Design the rod that joins the piston of a 16 mm air cylinder to a floating coupling. It pushes with 120 N and pulls with 104 N over a stroke of 160 mm. From the rod's front end, the coupling's M6 thread takes the first 7 mm, followed by a lock nut 3 mm thick. The piston's face lies at 240 mm and has an M4 thread 8.2 mm deep. The 6 mm bronze bush and rubber seal lie between 42 and 50 mm when retracted, and 160 mm further back on the rod when extended. Bush and seal are already in the cylinder head when it is fitted, and must not be cut. Indoor air, 400 a year.

Buckling comes first on a rod this slim. With both ends hinged at 240 mm, a 5.94 mm steel rod carries π² × 193,000 × 61 / 240² = 2 kN against 120 N, so 6 mm nominal is ample. It is turned from 303, which doesn't rust under the seal, and ground where bush and seal run.

The seal decides the order of assembly. An M6 thread is as thick as the rod and would cut it, so the head goes on from the piston end. There the stud is only M4, and a 15 degree cone from 5.3 mm up to the full diameter opens the seal gently. The piston follows last.

The front thread is 13 mm long, which holds coupling and lock nut with some to spare. Two flats 5 mm apart lie between 18 and 25 mm, for a spanner. The seal never comes nearer than 48 mm.

The model, in CadQuery:

```python
"""Piston rod."""

import cadquery as cq

BOTH = (1, -1)
PITCH = {2.5: 0.45, 3: 0.5, 4: 0.7, 5: 0.8, 6: 1}
LENGTH = 270
SLIDE_X = -17.5
ROD_D = 6
CAP_FLANGE = 6
PLUG_L = 16
PISTON_L = 12
PISTON_GAP = 2
COUPLING_L = 20
COUPLING_SUNK = 1.5
ROD_ENGAGED, ROD_THREAD_L, ROD_STUD = 7, 13, 7  # the rod is screwed home in the coupling, backed off one turn and locked
COUPLING_X = SLIDE_X - COUPLING_SUNK
ROD_X = COUPLING_X + COUPLING_L - ROD_ENGAGED
PISTON_X = LENGTH - CAP_FLANGE - PLUG_L - PISTON_GAP - PISTON_L


def turned(profile):
    """Half a section of (diameter, z) points, revolved about Z."""
    return (
        cq.Workplane("XZ")
        .polyline([(d / 2, z) for d, z in profile])
        .close()
        .revolve(360, (0, 0), (0, 1))
    )


def stud(m, shoulder, length):
    """A threaded stud with its relief."""
    root = round(m - 1.5 * PITCH[m], 1)
    return [(root, shoulder), (root, shoulder + 1.5), (m, shoulder + 1.5), (m, shoulder + length - 0.6), (m - 1.2, shoulder + length), (0, shoulder + length)]


ROD_L, ROD_FIT, ROD_FLATS, ROD_FLAT_Z, ROD_CONE = PISTON_X - ROD_X, ROD_D - 0.06, 5, (18, 25), (5.3, 1.2)
ROD_PROFILE = [(0, 0), (ROD_D - 1.4, 0), (ROD_D, 0.7), (ROD_D, ROD_THREAD_L), (4.6, ROD_THREAD_L), (4.6, ROD_THREAD_L + 2), (ROD_FIT, ROD_THREAD_L + 2),
               (ROD_FIT, ROD_L - ROD_CONE[1]), (ROD_CONE[0], ROD_L), *stud(4, ROD_L, ROD_STUD)]


def make_piston_rod():
    """The head goes on over the M4 stud and the 15 degree cone, before the piston: bush and seal never meet the M6 thread or the flats."""
    flats = (
        cq.Workplane("XY", origin=(0, 0, ROD_FLAT_Z[0]))
        .pushPoints([(s * (ROD_FLATS / 2 + ROD_D) / 2, 0) for s in BOTH])
        .rect(ROD_D - ROD_FLATS / 2, 2 * ROD_D)
        .extrude(ROD_FLAT_Z[1] - ROD_FLAT_Z[0])
    )
    return turned(ROD_PROFILE).cut(flats)


result = make_piston_rod()
```
